- The part is one of the two large flat sides of a box-shaped high vacuum gate valve. We need 120 a year, two for each valve.
- Datum: the port axis. The box runs from 235 mm below it to 620 mm above it and is 460 mm wide.
- Port flange: its 432 mm spigot enters the wall on the axis and is welded in. The back of its 510 mm rim lies 15 mm outside the wall's inner face.
- Edges: the wall is welded to a bar at each side, a bar at the bottom and a bonnet flange on top. The free span between the side bars is 446 mm.
- Outside: three welded ribs, 25 mm square, cross the full width at 272, 395 and 518 mm above the axis.
- Load: one atmosphere outside, 1e-8 mbar inside.
- The body is baked at 150 °C.

The wall must hold one atmosphere over a 446 mm span, weld tight on every edge and give off little gas in a bake. I use 304L plate, which welds well and needs no coating.

**Thickness.** 8 mm. Between ribs 123 mm apart the plate sees 0.1013 × 123² / (2 × 8²) = 12 MPa. It also works as part of each rib. A rib with its strip of wall has 6,280 mm³ of section modulus and carries 0.1013 × 123 × 446² / 8 = 310,000 N·mm, which gives 49 MPa. The plate still leaves 7 mm to the back of the port flange's rim.

**Outline.** A plain rectangle, 460 × 855 mm, reaches the outer faces of the bars. The port hole is 432.4 mm, so the spigot enters with 0.2 mm all round and centres the flange for welding. Only 13.8 mm of plate is left beside the hole, where the welded flange stiffens it.

Both contours are laser cut in one setting, with no bends or machining.

The model, in build123d:

```python
"""Wall."""

from build123d import *

FLANGE_D = 510
SPIGOT_D = 432
PORT_Z = FLANGE_D / 2
BODY_W, BOTTOM_Z, TOP_Z = 460, PORT_Z - 235, PORT_Z + 620
WALL_T = 8
WALL_HOLE = SPIGOT_D + 0.4
FROM_FOOT = (Align.CENTER, Align.MIN)

with BuildPart() as wall:
    with BuildSketch():
        with Locations((0, BOTTOM_Z - PORT_Z)):
            Rectangle(BODY_W, TOP_Z - BOTTOM_Z, align=FROM_FOOT)
        Circle(WALL_HOLE / 2, mode=Mode.SUBTRACT)
    extrude(amount=WALL_T)

result = wall.part
```
